Installers strap the 24 cables of a patch panel to this piece, which crosses the panel's rear from side to side.

- It stands between two upright steel lugs, with inner faces 430.4 mm apart. Each lug is 8.5 mm wide with a round top, and the piece must stay within that width.
- An M3 screw comes through each lug on the piece's axis and reaches 6.3 mm past the lug's inner face. The screws clamp the piece, so it must not turn.
- Cables load it with 30 N, spread along its length.
- Its ends must make electrical contact with the bare lugs.
- Straps are pulled tight around it by hand, so it may have no sharp edges.
- Dry indoor cabinet; 50,000 a year.

A plain round bar suits straps and comes from stock. I take 6 mm free-cutting steel, 11SMnPb30, because both ends are drilled and tapped. With free ends, 30 N gives a moment of 30 x 430.4 / 8 = 1,614 Nmm, or 76 MPa, and a sag of about 2.3 mm; clamped ends reduce that. A 4 mm bar would reach 257 MPa and leave 0.5 mm of steel around the M3 thread.

The bar is sawn, then each end is faced to length, chamfered 0.3 mm, drilled 11 mm deep and tapped for 8 mm. The screw reaches 6.3 mm, so it clamps the lug before it runs out of thread. The hole's mouth opens to 3.4 mm, which leaves a flat ring out to 5.4 mm that seats on the lug and carries the bond. Chrome plating keeps the surface smooth and free of rust.

The model, in CadQuery:

```python
"""Tie bar."""

import cadquery as cq

TRAY_W = 433.4
TRAY_SHEET = 1.5
BAR_D, BAR_CHAMFER = 6.0, 0.3
THREAD, THREAD_PITCH = 3.0, 0.5
TAP_DEPTH, DRILL_DEPTH, MOUTH = 8.0, 11.0, 3.4
BAR_L = TRAY_W - 2 * TRAY_SHEET
TAP_DRILL = THREAD - THREAD_PITCH
DRILL_POINT = 0.3 * TAP_DRILL

bar = (
    cq.Workplane("XY")
    .circle(BAR_D / 2)
    .extrude(BAR_L / 2, both=True)
    .edges("%CIRCLE")
    .chamfer(BAR_CHAMFER)
)

# Tapped hole: 90 degree mouth, thread, tap drill and drill point
tapped_hole = (
    cq.Workplane("XZ", origin=(0, 0, BAR_L / 2))
    .polyline(
        [
            (0, 0),
            (MOUTH / 2, 0),
            (THREAD / 2, -(MOUTH - THREAD) / 2),
            (THREAD / 2, -TAP_DEPTH),
            (TAP_DRILL / 2, -TAP_DEPTH),
            (TAP_DRILL / 2, -DRILL_DEPTH),
            (0, -DRILL_DEPTH - DRILL_POINT),
        ]
    )
    .close()
    .revolve(360, (0, 0), (0, 1))
)

result = bar.cut(tapped_hole).cut(tapped_hole.mirror("XY"))
```
